The coiled control cable of a chain hoist hangs round the load chain. Something under the body must hold its upper end in a ring, without touching the chain.

Datum: the chain's axis at the body's underside; y to the rear, z up, in mm.

- Three cable clips, each with one M5 screw and a nut behind, bear on upright faces at x = -44, x = 44 (both y = 0) and y = -40 (x = 0). Their screws lie at z = -17.5.
- Support: two upright flanges with outer faces at x = ±42, from y = -32 to 32 and down to z = -14. Each has 4.5 mm holes at y = -15 and 26.5, z = -8.5. At y = 0 the lower edge of each is notched for the clip's nut, to a radius of 6.5 mm about the clip screw.
- Limit switches and a rocker fill the space between the flanges.
- From y = 38 back, the room belongs to the chain bag.
- Load: 0.5 kg of cable and its spring pull. Outdoor damp. 4,000 a year.

The clips sit on three sides and the bag closes the fourth, so the plate is a U in plan, open to the rear. It is laser-cut from 2 mm DC01, bent twice and zinc-plated.

Outside it is 88 mm wide. Two walls of 2 mm bring the inner faces to ±42 mm, flat on the flanges. The legs end at y = 32, 6 mm before the bag. The front stands at y = -40, where the third clip bears.

The band is 13.5 mm high, from 0.5 mm under the body down to the flanges' lower edge. The clip screws lie 3.5 mm below that edge, so three round ears of 17 mm diameter drop from the band, each with a 5.5 mm hole. Local ears save a deeper band all round.

Four 4.5 mm holes match those in the flanges and take M4 screws.

The part in OpenSCAD (millimetres):

```openscad
// Coil plate. A band round the limit gear, with three ears for the clips of the coiled cable.
// The origin lies on the chain's axis, 74 mm above the body's underside; y to the rear, z up.

$fn = 96;
eps = 0.01;

CLEAR_4 = 4.5;
CLEAR_5 = 5.5;
PAD_Z = -74;
SHEET = 2;
PLATE_HALF = 44;
PLATE_FRONT = -40;
PLATE_BACK = 32;
PLATE_LOW = -88;
PLATE_TOP = PAD_Z - 0.5;
TIP_R = 1.5;
SKIRT_SCREWS = [[-15, -82.5], [26.5, -82.5]];
EAR_Z = -91.5;
EAR_R = 8.5;

// Position and rotation of each ear; +z points into the sheet from its outer face.
EARS = [
    [[-PLATE_HALF, 0, EAR_Z], [0, 90, 0]],
    [[0, PLATE_FRONT, EAR_Z], [-90, 0, 0]],
    [[PLATE_HALF, 0, EAR_Z], [0, -90, 0]]
];

module at_ears() {
    for (ear = EARS)
        translate(ear[0]) rotate(ear[1]) children();
}

// A rectangle from back to tips, with its two back corners rounded.
module tongue(half, back, tips, r) {
    hull() {
        for (side = [-1, 1])
            translate([side * (half - r), back + r]) circle(r);
        translate([-half, tips - 1]) square([2 * half, 1]);
    }
}

// The section of a bent U, inside radius t: outer half width, outer face of its back, end of its legs.
module channel(half, back, tips, t = SHEET) {
    difference() {
        tongue(half, back, tips, 2 * t);
        tongue(half - t, back + t, tips + eps, t);
    }
}

// The band seen from the side, with rounded leg ends.
module side_outline() {
    hull() {
        translate([PLATE_FRONT - 1, PLATE_LOW])
            square([1, PLATE_TOP - PLATE_LOW]);
        for (z = [PLATE_LOW + TIP_R, PLATE_TOP - TIP_R])
            translate([PLATE_BACK - TIP_R, z]) circle(TIP_R);
    }
}

module band() {
    intersection() {
        translate([0, 0, PLATE_LOW])
            linear_extrude(PLATE_TOP - PLATE_LOW)
                channel(PLATE_HALF, PLATE_FRONT, PLATE_BACK);
        rotate([90, 0, 90])
            linear_extrude(2 * PLATE_HALF + 2, center = true)
                side_outline();
    }
}

difference() {
    union() {
        band();
        at_ears() cylinder(r = EAR_R, h = SHEET);
    }
    at_ears()
        translate([0, 0, -eps]) cylinder(d = CLEAR_5, h = SHEET + 2 * eps);
    for (at = SKIRT_SCREWS)
        translate([0, at[0], at[1]]) rotate([0, 90, 0])
            cylinder(d = CLEAR_4, h = 2 * PLATE_HALF + 2 * eps, center = true);
}
```
